The rear wheels of a tracked robot hang on a sprung trailing arm, made of two equal plates 54 mm apart with the spring between them. Design one plate. All positions are (x forward, z up) in mm from the arm's pivot, at ride height.

- Hub tube, 32 in diameter, at the pivot, joined to both plates.
- Bogie pin, 20 in diameter, at (-244.5, -171).
- Cross pin, 20 in diameter, 38 above it; it ties the plates and stops the bogie.
- Spring-damper's lower pin, 20 in diameter, at (-306, -90).
- Its upper pin is fixed at (-183, 54), in sleeves 25 in diameter that cross above both plates.
- The bogie tips 15° either way about its pin. Its axle tubes, 50 in diameter, cross the planes of both plates at (-333, -166) and (-156, -176).
- The arm swings 8° up and 2.5° down.
- A fixed bar crosses at x -57 to -49, with its underside at z 43.
- Track lugs pass below z -225.
- The spring pushes with up to 5,040 N, shared by both plates.
- Mud and stones; 80 are needed a year.

Three points have to be joined, and the bogie pin lies lower than the other two. The plate is therefore a beam running back from the pivot, with a leg about 51 mm wide down to the bogie and a short nose behind it for the damper. The damper pushes down close to where the bogie pushes up, so the upright part of its load passes almost straight between them. But it leans 53° from upright at full bump, and about 4,020 of its 5,040 N then pull along the beam to the pivot. Where the beam meets the leg it is 64 mm deep, and pull and bending together reach about 21 MPa in each plate, far below the 235 MPa at which S235 yields.

The top edge passes about 20 mm under the fixed bar, which leaves room for the 8° of upward swing. At full upward swing it is still 18 mm from the sleeves of the damper's upper pin. The leg ends at z -197, 28 mm above the lugs. With the bogie tipped fully, its rear axle tube stays about 6 mm under the nose.

At 8 mm thick, half of the 5,040 N presses on the damper's hole with 2,520 / (20 x 8) = 16 MPa, so the hole will not hammer out.

I laser cut it from S235. Hub and cross pin are welded in, and the two pin holes are then reamed through both plates together. The welded arm is powder coated, with these holes masked.

The part in FreeCAD (millimetres):

```python
"""Arm plate, drawn flat about the arm's pivot: x is forward, y is up (the brief's z), and the thickness runs along z.

STATIONS, ARM, DAMPER_FOOT and ARM_OUTLINE are measured on the whole robot, with heights from the ground; the code then takes off the pivot's place.
"""

import math

import FreeCAD as App
import Part
from FreeCAD import Vector

CUT_PLAY = 0.2  # on a laser-cut hole that takes a spigot or a welded pin
BELT_T = 10
PAD_H = 14
LARGE_R, SMALL_R = 75, 65
STATIONS = [(-465, LARGE_R), (-288, SMALL_R), (-86, SMALL_R), (68, SMALL_R), (251, SMALL_R), (428, LARGE_R)]
AXLES = [(x, PAD_H + BELT_T + r) for x, r in STATIONS]
BOGIES = {name: ((a[0] + b[0]) / 2, (a[1] + b[1]) / 2) for name, a, b in zip(("rear", "middle", "front"), AXLES[::2], AXLES[1::2])}
STOP_PIN_D = 20
STOP_PIN_Z = 38
PIVOT_D = 20
FORK_T = 8
ARM = (-132, 265)
DAMPER_FOOT = (-438, 175)
ARM_OUTLINE = [(-402, 68, 24), (-351, 68, 24), (-345, 150, 60), (-280, 215, 80), (-95, 228, 34), (-95, 302, 34), (-310, 268, 80), (-385, 200, 40), (-466, 200, 22), (-466, 155, 20), (-402, 140, 20)]
PIVOT_HUB_D = 32


def rounded(corners, origin=(0, 0)):
    """A face through (x, y, radius) corners."""
    points = [Vector(x - origin[0], y - origin[1], 0) for x, y, _ in corners]
    arcs = []
    for i, (*_, radius) in enumerate(corners):
        point = points[i]
        back = (points[i - 1] - point).normalize()
        ahead = (points[(i + 1) % len(points)] - point).normalize()
        half = back.getAngle(ahead) / 2
        reach = radius / math.tan(half)
        middle = (back + ahead).normalize() * (radius / math.sin(half) - radius)
        arcs.append((point + back * reach, point + middle, point + ahead * reach))
    edges = []
    for arc, following in zip(arcs, arcs[1:] + arcs[:1]):
        edges.append(Part.Arc(*arc).toShape())
        edges.append(Part.LineSegment(arc[2], following[0]).toShape())
    return Part.Face(Part.Wire(edges))


def holes(places, d):
    """A list of cylinders for round holes, which the caller cuts."""
    return [Part.makeCylinder(d / 2, FORK_T + 2, Vector(x, y, -1)) for x, y in places]


outline = ARM_OUTLINE
pivot = ARM
bogies = ("rear",)


def spot(x, z):
    return (x - pivot[0], z - pivot[1])


opening = holes([spot(*DAMPER_FOOT)], PIVOT_D)

plate = rounded(outline, pivot).extrude(Vector(0, 0, FORK_T))
cutters = holes([(0, 0)], PIVOT_HUB_D + CUT_PLAY)
cutters += holes([spot(*BOGIES[b]) for b in bogies], PIVOT_D)
cutters += holes([spot(BOGIES[b][0], BOGIES[b][1] + STOP_PIN_Z) for b in bogies], STOP_PIN_D + CUT_PLAY)
cutters += opening

result = plate.cut(cutters)
Part.show(result)
```
